- Job: stiffen the battery bay of a flameproof robot hull, and carry the battery's rails.
- Datum: centreline, top of the hull floor. The bay is 398 mm wide and 270 high inside, with 5 mm floor and roof and 6 mm sides of weldable steel. Weld seams run along its lower and upper corners.
- Stiffeners stand 130 mm apart. A gas explosion inside gives 8 bar; the type test is at 12.
- Battery: 30 kg, 290 wide, from 63 to 223 high. A flange 328 wide and 5 thick runs along its underside. It slides through lengthwise and must not tip while half out.
- Two rails, 12 wide, centred 154 either side, with undersides at 51.
- Two power cables pass at 30 either side, 255 high, in grommets for a 14 mm hole.
- 360 a year.

The explosion puts 0.8 × 130 = 104 N/mm on each stiffener, on all four sides of the bay. A closed ring carries that from wall to wall, so I cut one from 6 mm S355 by laser and weld it in. The outside is 398 × 270, with 8 mm corners that clear the seams.

The window follows the battery. Its sill at 51 mm supports the rails. Above the flange, lips reach in to 149 mm from the centre, half a millimetre over the flange and 4 mm from the case, and they stop the battery tipping. The flange leaves only 32 mm for the side legs, while the top web gets 43 and the bottom 51. Sloped upper corners add depth where the top web meets the legs.

The legs and the window's corners are the weak spots. I estimate 240 MPa at 8 bar, with local peaks above that in the corners. It scales to about yield at 12, so the pressure test must prove them. Two 14 mm holes take the grommets, and four of 26 mm lie in the bottom web, 90 and 135 mm either side of the centre. Between them the web stays solid. A hole in the middle would be weaker than the legs: it would leave two strips of 12.5 mm where the web bends most. With 130 mm of floor as its flange, the section there would have a modulus of about 3,200 mm³, and it takes about 1 kN m at 8 bar. That is 310 MPa, and 470 at 12, where S355 yields at 355. A hole 45 mm out would still see 280 and 420. The solid web has about 5,200 mm³, and sees 190 and 290 MPa. At the holes 90 mm out the moment is down to 0.58 kN m, which gives 180 and 270 MPa.

The model, in CadQuery:

```python
"""Hull rib, drawn flat with y up. y counts from the ground: the top of the hull floor is at y = 145."""

import cadquery as cq

SIDES = (1, -1)  # left, right
HULL_X = 205
HULL_TOP = 420
SIDE_T = 6
TUB_T = 5
HULL_IN = HULL_X - SIDE_T
FLOOR_Z = 140
FLOOR_TOP = FLOOR_Z + TUB_T
ROOF_Z = HULL_TOP - TUB_T
RIB_T = 6
RIB_IN = 167
RIB_CABLE_Z = 400
GLAND_Z = 384
BULKHEAD_GLANDS = [(s * 30, GLAND_Z) for s in SIDES]
BATTERY = (290, 450, 160)
BATTERY_FLANGE = (328, 5)
BATTERY_Z = 208
GUIDE_X = 149
GUIDE_Z = BATTERY_Z + BATTERY_FLANGE[1] + 0.5


def outline(corners, thickness):
    """A plate with a closed outline; a corner's third number is its radius."""
    plate = cq.Workplane("XY").polyline([c[:2] for c in corners]).close().extrude(thickness)
    for corner in corners:
        if len(corner) > 2:
            x, y, radius = corner
            plate = plate.edges(cq.selectors.NearestToPointSelector((x, y, thickness / 2))).fillet(radius)
    return plate


def mirrored(half):
    """The corners of a symmetric outline from those on its +x side."""
    return half + [(-c[0], *c[1:]) for c in reversed(half)]


def make_hull_rib():
    """A ring that carries the battery's rails; its lips hold the battery's flange down."""
    window = [(RIB_IN, BATTERY_Z - 12, 5), (RIB_IN, GUIDE_Z, 2), (GUIDE_X, GUIDE_Z), (GUIDE_X, GUIDE_Z + 8), (RIB_IN, GUIDE_Z + 20, 8), (RIB_IN, 340, 20), (BATTERY[0] / 2 + 3, BATTERY_Z + BATTERY[2] + 4, 4)]
    return (
        outline(mirrored([(HULL_IN, FLOOR_TOP, 8), (HULL_IN, ROOF_Z, 8)]), RIB_T)
        .cut(outline(mirrored(window), RIB_T))
        .pushPoints([(x, RIB_CABLE_Z) for x, z in BULKHEAD_GLANDS])
        .circle(14 / 2)
        .extrude(RIB_T, combine="cut")
        .pushPoints([(45 * k, (FLOOR_TOP + window[0][1]) / 2) for k in (-3, -2, 2, 3)])  # none near the middle, where the web bends most
        .circle(26 / 2)
        .extrude(RIB_T, combine="cut")
    )


result = make_hull_rib()
```
